- Blue armour for one thigh of a toy robot, fixed to the front of a flat leg panel.
- Datum: the panel's face; x across from the centre line, negative on this side, y up from the hip pin, in mm.
- Holes: 2.6 mm, through a 1.5 mm wall, at (-30, 51) and (-25.5, 68.5). Leads run 1 mm behind the wall.
- Knee cap below: its edge runs (-18.7, 38.7), (-24.8, 51.6), (-34.3, 41.3).
- Waist trim above: its edge runs (-11.7, 82.7), (-21.1, 88.4), (-23.6, 97.6).
- Louvres inboard end at x = -12. The raised block under them reaches further: its edge runs (-3.7, 45), (-12.6, 61), (-15.6, 84.2). Low steps on the panel's face reach (-16.6, 46.4) and (-13.6, 58).
- When the toy folds, its feet lie over the lower end. Below y = 50, stay within 6 mm of the face.
- It must survive a child's pull. Indoors; 100,000 a year.

A 1.5 mm base plate gives the armour its outline. It has a notch at the bottom that fits round the knee cap's peak, and an upper edge that follows the waist trim.

Two large faceted crests stand on the plate, with a small one between them, and give the relief. The upper one reaches 7.1 mm above the panel. The lower one stays under 5 mm where the feet fold over it. Both are cored from behind, as solid lumps of that height would sink and show through the paint. Cores that were only the crests scaled down would stop short of the ends and leave lumps about 4 mm thick there, with 5.7 mm of solid ABS under the lower crest's upper peak at (-19.3, 73). So each core follows its crest's facets into the ends and leaves walls of 1.5 mm, like the plate. Straight down from that peak 3 mm is left, and under the engraving 1 mm. The small crest, which has a peg under it, and the raised pad at (-27.9, 60.5) aren't cored. They rise at most 1 mm above the plate, as at 3 and 2 mm they would be solid for 4.5 and 3.5 mm.

The piece is ABS, moulded in a two-plate tool and sprayed blue. Every facet, the raised pad and the shallow engraved lines face forward, so nothing needs a slide.

Two 2.5 mm pegs, 2 mm long, are cemented into the holes against a child's pull. They stand only 0.5 mm behind the wall, clear of the leads.

The model, in CadQuery:

```python
"""Left thigh. z = 0 is at the hip pin; the panel's face lies at z = 8.5."""

import math
import cadquery as cq

DRAFT = 1
PEG = 2.5


def inset(sketch, by):
    turn = math.copysign(1, sum(a[0] * b[1] - a[1] * b[0] for a, b in zip(sketch, [*sketch[1:], sketch[0]])))
    moved = []
    for k, c in enumerate(sketch):
        at = cq.Vector(*c)
        come = (at - cq.Vector(*sketch[k - 1])).normalized()
        on = (cq.Vector(*sketch[(k + 1) % len(sketch)]) - at).normalized()
        reach = turn * by / (1 + come.dot(on))
        moved.append((at.x - (come.y + on.y) * reach, at.y + (come.x + on.x) * reach))
    return moved


def prism(sketch, a, b, draft=DRAFT):
    """A drafted prism from z = a, where it has the sketch's size, to z = b."""
    end = inset(sketch, abs(b - a) * math.tan(math.radians(draft)))
    wires = [cq.Wire.makePolygon([cq.Vector(x, y, z) for x, y in s], close=True) for s, z in ((sketch, a), (end, b))]
    return cq.Workplane(obj=cq.Solid.makeLoft(wires, True))


def facets(points):
    """The faceted body that is stretched over these points."""
    points = [cq.Vector(*p) for p in points]
    faces = {}
    for i, a in enumerate(points):
        for j, b in enumerate(points[:i]):
            for c in points[:j]:
                out = (b - a).cross(c - a).normalized()
                heights = [(p - a).dot(out) for p in points]
                if max(heights) > 1e-6:
                    if min(heights) < -1e-6:
                        continue  # points on both sides: not on the outside
                    out = out * -1
                flat = tuple(k for k, h in enumerate(heights) if abs(h) < 1e-6)
                if flat in faces:
                    continue
                # walk round the facet, with all its points on the left
                start = min(flat, key=lambda k: points[k].toTuple())
                loop = [start]
                while True:
                    at = points[loop[-1]]
                    following = next(
                        k for k in flat
                        if k != loop[-1] and all((points[k] - at).cross(points[m] - at).dot(out) > -1e-6 for m in flat)
                    )
                    if following == start:
                        break
                    loop.append(following)
                faces[flat] = cq.Face.makeFromWires(cq.Wire.makePolygon([points[k] for k in loop], close=True))
    return cq.Workplane(obj=cq.Solid.makeSolid(cq.Shell.makeShell(list(faces.values()))))


def line(points, wide):
    """The sketch of a seam or rib along these points."""
    ways = [(cq.Vector(*b) - cq.Vector(*a)).normalized() for a, b in zip(points, points[1:])]
    sides = []
    for at, back, on in zip(points, [ways[0], *ways], [*ways, ways[-1]]):
        mitre = (back + on).normalized()
        across = cq.Vector(-mitre.y, mitre.x) * (wide / 2 / mitre.dot(on))
        sides.append([(at[0] + s * across.x, at[1] + s * across.y) for s in (1, -1)])
    return [s[0] for s in sides] + [s[1] for s in reversed(sides)]


PANEL_IN = 7
PANEL_FACE = 8.5
CREST_WALL = 1.5  # like the plate, so that the crests don't sink
THIGH_PEGS = [(30, 51), (25.5, 68.5)]


def crest(base, top, level):
    return facets([*((x, y, level) for x, y in base), *top])


def hollow_of(base, top):
    """The core under a crest. It follows each facet, a wall's thickness inside."""
    core = prism(inset(base, CREST_WALL), PANEL_FACE, 16)
    for facet in crest(base, top, 9.8).faces().vals():
        at, out = facet.Center(), facet.normalAt()
        if at.z > 9.9:  # all but the crest's underside
            out = out * math.copysign(1, out.z)
            plane = cq.Plane(at - out * CREST_WALL, normal=out)
            core = core.cut(cq.Workplane(plane).rect(120, 120).extrude(20 + CREST_WALL))
    return core


hip = ([(22.1, 87.8), (24.6, 92), (30.8, 80.6), (28.1, 70), (16.6, 81), (16.6, 84.2)], [(21.6, 86.3, 14), (21, 82.3, 15.6), (29.4, 80.6, 13), (28.6, 75.3, 13.4), (17.6, 82, 13.4), (24.4, 89.6, 12.2), (27.4, 72, 12)])
ridge = ([(18.5, 41.2), (24.5, 52.8), (26.6, 58), (21, 76), (16.2, 80), (14, 62)], [(20.3, 47.5, 12.8), (23.7, 54, 13.8), (21.3, 61, 15), (17, 59, 14.3), (19.3, 73, 14.2), (16.8, 74, 12.6)])

# the panel and its crests
thigh = prism([(18.4, 39.8), (24.8, 52.2), (34, 42.6), (32.3, 52), (29.4, 56), (30.3, 60.5), (28.4, 65.5), (28.5, 69.6), (31.1, 80.6), (24.6, 92.7), (21.9, 88.1), (16.2, 84.5), (13.6, 62)], PANEL_FACE, 10)
thigh = (
    thigh.union(crest(*hip, 9.8))
    .union(crest(*ridge, 9.8))
    .union(crest([(23.2, 74.2), (27.3, 68.3), (24.8, 64.8), (21.4, 72.6)], [(23.2, 73, 11), (26.2, 68.3, 10.6), (24.8, 66.3, 10.6), (22.3, 72.3, 11)], 9.8))
)

# the rounded pad and the rib
pad = cq.Sketch().rect(3, 7.8).vertices().fillet(1.4)
thigh = thigh.union(cq.Workplane("XY", origin=(27.9, 60.5, 9.8)).placeSketch(pad).extrude(1.2, taper=8))
thigh = thigh.union(prism(line([(26, 56), (31, 49.6), (32, 46.4)], 1.8), 9.8, 11.4, 15))

# the engraved field and seams, 0.5 deep in the ridge
floor = crest(*ridge, 9.8).translate((0, 0, -0.5))
for s in (
    [(20.4, 49), (22.7, 53.8), (20.8, 59.4), (18, 58.2)],
    line([(16.2, 63), (20.4, 66)], 0.7),
    line([(16.6, 67.4), (19.8, 70)], 0.7),
):
    thigh = thigh.cut(cq.Workplane("XY", origin=(0, 0, 11)).polyline(s).close().extrude(5).cut(floor))

thigh = thigh.cut(hollow_of(*hip)).cut(hollow_of(*ridge))

# pegs, with a lead-in at the tip
tip = PANEL_IN - 0.5
peg = (
    cq.Workplane("XZ")
    .polyline([
        (0, PANEL_FACE),
        (PEG / 2, PANEL_FACE),
        (PEG / 2, tip + 0.3),
        (PEG / 2 - 0.3 * math.tan(math.radians(40)), tip),
        (0, tip),
    ])
    .close()
    .revolve(360, (0, 0, 0), (0, 1, 0))
)
for x, y in THIGH_PEGS:
    thigh = thigh.union(peg.translate((x, y, 0)))

result = thigh.mirror("YZ")
```
